Each drone arm ends in a green lamp that makes the aircraft easier to see. Design its window, which also closes the arm's end. Measure from the end face of the clamp around the arm.

The clamp is 44 mm across with a 40 mm bore, free for 12 mm behind the face. Two M3 threads enter the bore from left and right, 6 mm behind the face. The lamp is a round board, 34 mm across and 1.6 thick, with its LEDs facing outward; it must be sealed in from behind.

Packed in the van, the arm hangs with this end lowest, 74 mm between clamp face and floor. The clamp's feet, 31 mm wide, 34 mm below the arm's axis and ending 16 mm behind the face, then need shielding from knocks. Sun, spray and daily hosing. 1,200 a year.

A clear, tough part with a spigot, a dome and a guard in one piece points to moulded polycarbonate.

The spigot is 11 mm long and tapers from 39.8 to 39.3 mm, so it slips into the bore and leaves the mould. Holes of 3.2 mm across it, 6 mm behind the face, take the two screws. A 47 mm flange, 3.5 thick, covers the joint with the clamp.

The board enters from behind and rests on a ledge 2 mm in front of the face. The spigot's hollow behind it holds the sealing compound. The dome stands 19 mm out, so light also leaves sideways, and still clears the floor by 55 mm when packed. Its wall is 2.2 mm at the front and grows to almost 4 at the foot.

From the flange a tab reaches 38 mm below the axis, 4 mm past the clamp's feet, and meets a knock from the end before they do. It keeps its width of 32 mm to below the feet, which are 31 mm wide; a tab of 20 mm would let a narrow edge strike their outer 5.5 mm on each side.

The model, in OpenSCAD:

```openscad
// Lamp lens.

$fn = 180;
eps = 0.01;

TUBE_D = 40;
CLAMP_X1 = 46;
LENS_SCREW_X = 40;
LENS_D = 47;
LENS_H = 19;
LENS_FLANGE = 3.5;
LENS_SPIGOT = 11;
LENS_TAB = -38;
LENS_TAB_W = 32;  // the clamp's feet are 31 wide
LENS_TAB_R = 3;
LENS_TAB_TAPER = 3;  // degrees
LAMP_D = 34;
LAMP_LEDGE = 2;

LENS_SKIN = [
    [TUBE_D / 2 - 0.35, -LENS_SPIGOT],
    [TUBE_D / 2 - 0.1, 0],
    [LENS_D / 2, 0],
    [LENS_D / 2 - 0.2, LENS_FLANGE],
    [20.2, LENS_FLANGE],
    [19.2, 11],
    [16.5, 16],
    [11, LENS_H],
    [0, LENS_H]
];
LENS_ROOM = [
    [0, LENS_H - 2.2],
    [10.4, LENS_H - 2.2],
    [14.7, 14.4],
    [16, 10.6],
    [16.3, LAMP_LEDGE],
    [LAMP_D / 2 + 0.15, LAMP_LEDGE],
    [LAMP_D / 2 + 0.4, -LENS_SPIGOT]
];

// A solid of revolution from its [radius, length] corners.
module turned(points) {
    rotate_extrude() polygon(points);
}

module lens_tab() {
    hull()
        for (x = [-1, 1] * (LENS_TAB_W / 2 - LENS_TAB_R), y = [LENS_TAB + LENS_TAB_R, -16])  // its upper corners lie inside the flange
            translate([x, y, 0])
                cylinder(h = LENS_FLANGE, r1 = LENS_TAB_R, r2 = LENS_TAB_R - LENS_FLANGE * tan(LENS_TAB_TAPER));
}

// Along z, outward; the tab hangs toward -y and guards the clamp's feet when the arm is folded.
module lens_body() {
    turned(concat([[0, -LENS_SPIGOT]], LENS_SKIN));
    lens_tab();
}

module lens_room() {
    turned(concat(LENS_ROOM, [
        [LAMP_D / 2 + 0.4, -LENS_SPIGOT - eps],
        [0, -LENS_SPIGOT - eps]
    ]));
}

difference() {
    lens_body();
    lens_room();
    translate([-30, 0, LENS_SCREW_X - CLAMP_X1])
        rotate([0, 90, 0])
            cylinder(h = 60, d = 3.2);
}
```
